This rail closes one end of an extending table's frame and carries two sliding runners. It fits between leg flats 693 mm apart, each 25.6 mm wide. Take sizes from its midpoint and top edge. The runners are fixed to one panel, 22 mm wide and centred 238 mm to each side, and their spacing varies slightly. Their undersides lie 22.5 mm down at mid-thickness and fall inward at 2.5°.

An 82 mm high corner brace meets the inner face at each end. Its upright tongue, 8 mm wide and 6 mm long, is centred 36.2 mm from the rail's end. Its 4 mm screws enter 25.2 mm from the end, 12 and 48 mm down, and reach 17.5 mm in. A runner can press down with 600 N. Knees need the space from 103 mm below the top edge. The table lives in heated homes, and we need 500 a year.

Two runners fixed to one panel will bind if their guides are tight, so each notch is 24 mm wide, 1 mm clear on either side. The notches open upward for the router. Their floors slope at 2.5°, so a runner bears across the full thickness.

The rail is ash, 82 mm high to match the braces and 22 mm thick, which leaves 1.8 mm of leg flat showing on each side. It is planed, sawn, routed and drilled, then lacquered; the notches stay bare and are waxed.

Under a notch at least 59 mm of height remains. With 600 N there, 108.5 mm from the rail's end, the bending moment is 55 Nm and the stress 55,000 / 12,750 = 4.3 MPa.

Grooves 8.2 mm wide and 6.5 mm deep take the brace tongues with room for glue. The 2.8 mm pilots stop at 18 mm, 4 mm short of the show face. Long edges are eased to 1 mm.

The model, in CadQuery:

```python
"""Near apron, the brief's rail. The origin is midway along its length and thickness, on its bottom edge; the top edge is at z = 82."""

from math import cos, radians, sqrt, tan
import cadquery as cq

GLUE_GAP = 0.1
LEG_X, LEG_Y = 365, 555
FLAT = 18.5
APRON_H, EASE_R = 82, 1
APRON_T = 22
END_APRON_L = 2 * (LEG_X - FLAT)
SLOPE = 2.5  # degrees; the runners' undersides fall inward at this angle
RUNNER_W, TIP_H = 22, 21
TIP_Y = 590
RUNNER_H = 38  # the notches are cut with a box of this height, which reaches past the top edge
PLAY = 1  # on each side of a runner; it takes up the scatter in the spacing of the notches and of the runners
NEAR_X = 238
NOTCH_W = RUNNER_W + 2 * PLAY
TAN, COS = (f(radians(SLOPE)) for f in (tan, cos))
NOTCH_DEPTH = TIP_H / COS + (TIP_Y - LEG_Y) * TAN  # in the middle of the end apron
BRACE_L = 76
KEY_W, KEY_L, KEY_IN = 8, 6, 10  # the brace's tongue: its width, its length, and its middle's distance from the brace's tip
KEYWAY_W, KEYWAY_DEPTH = KEY_W + 2 * GLUE_GAP, KEY_L + 0.5
BRACE_REACH = APRON_T / 2 + BRACE_L / sqrt(2) - FLAT  # from the apron's end to the brace's tip
PILOT_D = 2.8
BRACE_SCREW_IN = 21
BRACE_SCREW_DOWN = (12, 48)
SHORT_PILOT = 18
SIDES = (-1, 1)
ON_BASE = (True, True, False)


def apron_pilots(length):
    return [(s * (length / 2 - BRACE_REACH + BRACE_SCREW_IN), APRON_H - down) for s in SIDES for down in BRACE_SCREW_DOWN]


def keyway_x(length):
    return length / 2 - BRACE_REACH + KEY_IN


def apron_blank(length):
    """Its inner face looks toward +y."""
    keyways = (  # grooves for the braces
        cq.Workplane("XY")
        .pushPoints([(s * keyway_x(length), APRON_T / 2) for s in SIDES])
        .box(KEYWAY_W, 2 * KEYWAY_DEPTH, APRON_H, centered=ON_BASE)
    )
    pilots = (
        cq.Workplane("XZ", origin=(0, APRON_T / 2, 0))
        .pushPoints(apron_pilots(length))
        .circle(PILOT_D / 2)
        .extrude(SHORT_PILOT)
    )
    return (
        cq.Workplane("XY")
        .box(length, APRON_T, APRON_H, centered=ON_BASE)
        .edges("|X")
        .fillet(EASE_R)
        .cut(keyways)
        .cut(pilots)
    )


runner_x = NEAR_X

notches = (
    cq.Workplane("XY")
    .pushPoints([(s * runner_x, 0) for s in SIDES])
    .box(NOTCH_W, 2 * APRON_T, RUNNER_H, centered=ON_BASE)
    .rotate((0, 0, 0), (1, 0, 0), -SLOPE)
    .translate((0, 0, APRON_H - NOTCH_DEPTH))
)

result = apron_blank(END_APRON_L).cut(notches)
```
